A sliding labware deck needs a support between it and the machine's base; 300 a year. The datum is the base's top under the middle of the head, y to the rear. M5 screws come up at (±92, -48) and (±92, 62), and 4 mm pins stand 6 mm high at (±92, 52). Two rail blocks sit 56 mm up at (±38, 0), with M3 threads on 15 × 28 mm, and pass down 890 N together. The deck is 108 mm wide and runs from 60 to 80 mm up; spills drip off its edges. A 42 mm motor hangs at (0, 29) from a bracket, its top face 46 mm up, with M4 screws at x ±28, y 25 and 43; its 22 mm pinion reaches up to the deck, and its encoder 13 mm down into an opening in the base. A slot sensor sits 53 mm up at (0, -37.5), with M3 screws at x -6, y ±4 from its centre, and a lead going down to a tie mount, which hangs 46 mm up on an M3 screw at (62, -2). Deck stops need M3 threads at x ±38 and ±46, y 28. A column stands at y 75. Fingers must be kept out from the front.

One block of 6061-T6, milled from the solid, keeps the rail seats and the base's pins in fixed relation. It is a table 200 mm wide with a 10 mm roof. The hollow below is open to the rear for the motor and its leads, with a post for each base screw.

Seating puts 445 N on each block, 56 mm inside the side walls. With the roof counted at 7 mm thick and 100 mm wide, to allow for its cuts, that is about 30 MPa.

A gutter 3 mm deep runs under the deck's edges and drains off both sides. The pinion's 26 mm hole and the sensor's well have rims 6 mm above its floor, so spills pass them by. The front wall rises to 80 mm, level with the deck, and covers the 4 mm running gap.

One pin enters a round hole and the other a slot, so an error in their distance can't jam the piece.

The part in CadQuery (millimetres):

```python
"""Carrier. The part's origin is the datum; the product's heights, such as CARRIER_TOP, count from the bench, 32 mm below it."""

import math
import cadquery as cq

SIDES = (-1, 1)


def corners(x, y):
    return [(i * x, j * y) for i in SIDES for j in SIDES]


FOOT_H = 17
BASE_T = 15
BASE_TOP = FOOT_H + BASE_T
HOOD_W = 200
FACE_Y = 75
BUFFER_H = 6
CARRIER_FRONT, CARRIER_BACK, CARRIER_TOP, CARRIER_R = -64, FACE_Y - 0.2, 88, 5
APRON_BACK, APRON_TOP, BEVEL_H, BEVEL_ANGLE = -55.5, 112, 8, 30
CARRIER_WALL, CARRIER_ROOF, CARRIER_POSTS = 6, 10, [(s * 92, y) for s in SIDES for y in (-48, 62)]
ROOF_Z = CARRIER_TOP - CARRIER_ROOF
GUTTER_H, GUTTER_W, GUTTER_X, DRAIN_FRONT, DRAIN_BACK = 3, 9, 83, 49, 70  # under the deck's edges; it drains to the sides
RIM_H, RIM_W, PINION_HOLE_D, SENSOR_WELL_W = 3, 1.5, 26, 15
DECK_Z = 92
DECK_TRAVEL = 270
CHANNEL_L, CHANNEL_W, CHANNEL_H = 674, 100, 9
CHANNEL_TOP = DECK_Z + CHANNEL_H
DECK_BLOCK_X = 38
DECK_BLOCK_HOLES = corners(7.5, 14)
DECK_BLOCK_GRIP = 6.9
MODULE = 1
PINION_TEETH = 20
PINION_R = MODULE * PINION_TEETH / 2
RACK_W = 12
PITCH_LINE_Y = CHANNEL_W / 2 - RACK_W + MODULE
PINION_Y = PITCH_LINE_Y - PINION_R
BRACKET_SLOTS = [(s * 28, y) for s in SIDES for y in (-4, 14)]
STOP_Y = 28
STOP_HOLES = (-14, -22)
STOP_X = CHANNEL_L / 2 - DECK_TRAVEL - 1 - BUFFER_H
SENSOR_HOLES = [(6, -4), (6, 4)]
SENSOR_GAP = 16
DECK_HOME_Y, LEAD_HOLE_X = -37.5, 18
CARRIER_MOUNT = (62, -2)
PITCH = {5: 0.8}
CLEARANCE = {3: 3.4}
CAP_HEAD = {3: 5.5}
DOWEL_X, DOWEL_Y = 92, 52
DOWEL_D = 4
DOWEL_DEPTH = 6.5
DOWEL_SLOT_L = 6
DOWEL_SLOT_W = 4.02
LEAD_IN = 0.3


def block(x0, x1, y0, y1, z0, z1, radius=0):
    """A block between those limits, with its upright edges rounded."""
    body = cq.Workplane("XY", origin=((x0 + x1) / 2, (y0 + y1) / 2, z0)).rect(x1 - x0, y1 - y0).extrude(z1 - z0)
    return body.edges("|Z").fillet(radius) if radius else body


def boss(d, z0, z1, points=((0, 0),)):
    return cq.Workplane("XY", origin=(0, 0, z0)).pushPoints(points).circle(d / 2).extrude(z1 - z0)


BEVEL_W = BEVEL_H * math.tan(math.radians(BEVEL_ANGLE))


def sensor_well(z0, z1, wall=0):
    half = SENSOR_WELL_W / 2 + wall
    return block(-13 - wall, LEAD_HOLE_X + 10 + wall, DECK_HOME_Y - half, DECK_HOME_Y + half, z0, z1, 4.5 + wall)


half, inner = HOOD_W / 2, HOOD_W / 2 - CARRIER_WALL
top, roof = CARRIER_TOP - BASE_TOP, ROOF_Z - BASE_TOP
apron_top = APRON_TOP - BASE_TOP

result = (
    cq.Workplane("YZ")
    .polyline([(CARRIER_FRONT, 0), (CARRIER_BACK, 0), (CARRIER_BACK, top), (APRON_BACK, top),
               (APRON_BACK, apron_top), (CARRIER_FRONT + BEVEL_W, apron_top), (CARRIER_FRONT, apron_top - BEVEL_H)])
    .close()
    .extrude(half, both=True)
    .intersect(block(-half, half, CARRIER_FRONT, CARRIER_BACK + 2 * CARRIER_R, 0, APRON_TOP, CARRIER_R))
)

# the motor's room, open toward the column, with a post at each corner
result = (
    result
    .cut(block(-inner + 9, inner - 9, APRON_BACK, CARRIER_BACK + 20, 0, roof, 9))
    .cut(block(-inner, inner, -40, 45, 0, roof, 9))
)

# room for the heads of the motor's screws
result = result.cut(block(-45 / 2, 45 / 2, PINION_Y - 47 / 2, PINION_Y + 47 / 2, roof, roof + 2.5, 8.5))

# the gutter leads spills round the drive and off the sides
gutter = (
    block(-GUTTER_X, GUTTER_X, APRON_BACK, DRAIN_BACK, top - GUTTER_H, top, 5 + GUTTER_W)
    .union(block(-HOOD_W, HOOD_W, DRAIN_FRONT, DRAIN_BACK, top - GUTTER_H, top))
    .cut(block(GUTTER_W - GUTTER_X, GUTTER_X - GUTTER_W, APRON_BACK + GUTTER_W, DRAIN_FRONT, top - GUTTER_H, top, 5))
)
result = result.cut(gutter)

# rims round the two openings in the roof
result = (
    result
    .union(sensor_well(top, top + RIM_H, RIM_W))
    .union(boss(PINION_HOLE_D + 2 * RIM_W, top, top + RIM_H, [(0, PINION_Y)]))
)
well_floor = CHANNEL_TOP - SENSOR_GAP - BASE_TOP
result = (
    result
    .cut(sensor_well(well_floor, well_floor + CARRIER_ROOF))
    .cut(boss(PINION_HOLE_D, roof, top + RIM_H, [(0, PINION_Y)]))
    .cut(boss(12, roof, top, [(LEAD_HOLE_X, DECK_HOME_Y)]))
)

# clearance holes for the deck blocks' M3 screws, with counterbores from below
deck_block_holes = [(s * DECK_BLOCK_X + x, y) for s in SIDES for x, y in DECK_BLOCK_HOLES]
result = (
    result
    .cut(boss(CLEARANCE[3], top - DECK_BLOCK_GRIP, top, deck_block_holes))
    .cut(boss(CAP_HEAD[3] + 0.5, top - DECK_BLOCK_GRIP - CARRIER_ROOF, top - DECK_BLOCK_GRIP, deck_block_holes))
)

# threads through the roof: the motor's bracket, the stops and the lead's mount, the deck's sensor
result = (
    result
    .cut(boss(4, roof, top, [(x, PINION_Y + y) for x, y in BRACKET_SLOTS]))
    .cut(boss(3, roof, top, [(s * (STOP_X + x), STOP_Y) for s in SIDES for x in STOP_HOLES] + [CARRIER_MOUNT]))
    .cut(boss(3, well_floor - CARRIER_ROOF, well_floor, [(-x, DECK_HOME_Y - y) for x, y in SENSOR_HOLES]))
)

# blind M5 threads in the posts: tapped 1.6 pitches past the tip and drilled as much again
run_out = round(1.6 * PITCH[5], 1)
depth = 20 - 9.5 + run_out
result = (
    result
    .cut(boss(5, 0, depth, CARRIER_POSTS))
    .cut(boss(5 - PITCH[5], depth, depth + run_out, CARRIER_POSTS))
)

# for two ISO 2338 dowels: the hole places the piece; the slot keeps it from turning and takes up the error in their distance
dowel_slot = cq.Workplane("XY", origin=(DOWEL_X, DOWEL_Y, 0)).slot2D(DOWEL_SLOT_L, DOWEL_SLOT_W).extrude(DOWEL_DEPTH)
result = (
    result
    .cut(boss(DOWEL_D, 0, DOWEL_DEPTH, [(-DOWEL_X, DOWEL_Y)]))
    .cut(dowel_slot)
    .edges(cq.selectors.BoxSelector((-DOWEL_X - 4, DOWEL_Y - 3, -0.1), (DOWEL_X + 4, DOWEL_Y + 3, 0.1)))
    .chamfer(LEAD_IN)
)
```
